Two equal arms, one above the other, keep a balance's load carrier upright as it sinks. Flexible strips at their ends serve as hinges. Positions are from the front hinge line and the centreline.

- Front hinge: one strip, 8 mm wide, on the centreline, with its M3 screw 6 mm behind the line.
- Rear hinges: two such strips at x = ±30, 94 mm behind, with their screws at 88 mm.
- All strips lie on one flat face of the arm. Each needs 2 mm free on the arm's side of its hinge line.
- Load: at most 10.3 N on the pan, whose rear rim is 60 mm from the line of pull. With the arms 47 mm apart, each takes up to 10.3 x 60 / 47 = 13.1 N lengthwise.
- Keep clear: 5 mm columns at x = ±27.5, 4.7 mm behind the front hinge, and a 10 mm stop on the centreline at 79 mm, which rises to 3.2 mm from the strips' face. The lower arm lies in an opening of the bed plate, whose edge is 11 mm from the centreline at 2 mm behind the front hinge, and 37.5 mm from it at 80 mm and beyond.
- Chassis of aluminium, 5 to 35 °C.
- 6,000 a year.

One hinge in front and two set wide apart behind suggest a V, and a V also fits the space. Its narrow end passes between the columns, and its open middle leaves the stop free. The lower arm is at least 2.5 mm clear of the bed plate.

I laser-cut the arm from 3 mm aluminium plate, whose face serves as the common seat for all three strips. It runs from 2 to 92 mm behind the front hinge, so every strip keeps its free length.

Each leg is about 12 mm wide, and so is the metal left beside the front screw. The strips pull along one face, 1.5 mm off the arm's middle, so they also bend it. There the stress is 13.1 / (12 x 3) + 13.1 x 1.5 / (12 x 3 x 3 / 6) = 1.5 MPa, so strength does not set the thickness. The threads do: 3 mm gives an M3 screw six turns, and the strips need no nuts.

Aluminium grows with the chassis. Steel arms would shift the carrier by about 94 x 30 x 10e-6 = 0.03 mm over 30 K.

The outline is symmetrical and the threads go right through, so the same piece, turned over, serves as the lower arm.

The model, in CadQuery:

```python
"""Guide arm, as the upper one lies: the front hinge line is at y = 40, and the strips' face is on top, at z = 0."""

import cadquery as cq


def pairs(*points):
    return [(side * x, *rest) for x, *rest in points for side in (-1, 1)]


ARM_T = 3
FLEX_PITCH = 12
FRONT_HINGE_Y, REAR_HINGE_Y, ARM_X = 40, 134, 30

HALF_PITCH = FLEX_PITCH / 2

ARM_HOLES = [(0, FRONT_HINGE_Y + HALF_PITCH)] + pairs((ARM_X, REAR_HINGE_Y - HALF_PITCH))


def guide_arm_outline():
    """The corners (x, y, radius) of the arm."""
    y0, y1 = FRONT_HINGE_Y + 2, REAR_HINGE_Y - 2
    half = [(6, y0, 2), (ARM_X + 5, y1 - 9, 5), (ARM_X + 5, y1, 1), (ARM_X - 6, y1, 1)]
    return half + [(0, y0 + 16, 3)] + [(-x, y, r) for x, y, r in half[::-1]]


corners = guide_arm_outline()
arm = cq.Workplane("XY").polyline([(x, y) for x, y, _ in corners]).close().extrude(-ARM_T)
for x, y, radius in corners:
    corner = cq.selectors.NearestToPointSelector((x, y, -ARM_T / 2))
    arm = arm.edges("|Z").edges(corner).fillet(radius)

arm = arm.cut(cq.Workplane("XY").pushPoints(ARM_HOLES).circle(3 / 2).extrude(-ARM_T))

result = arm
```
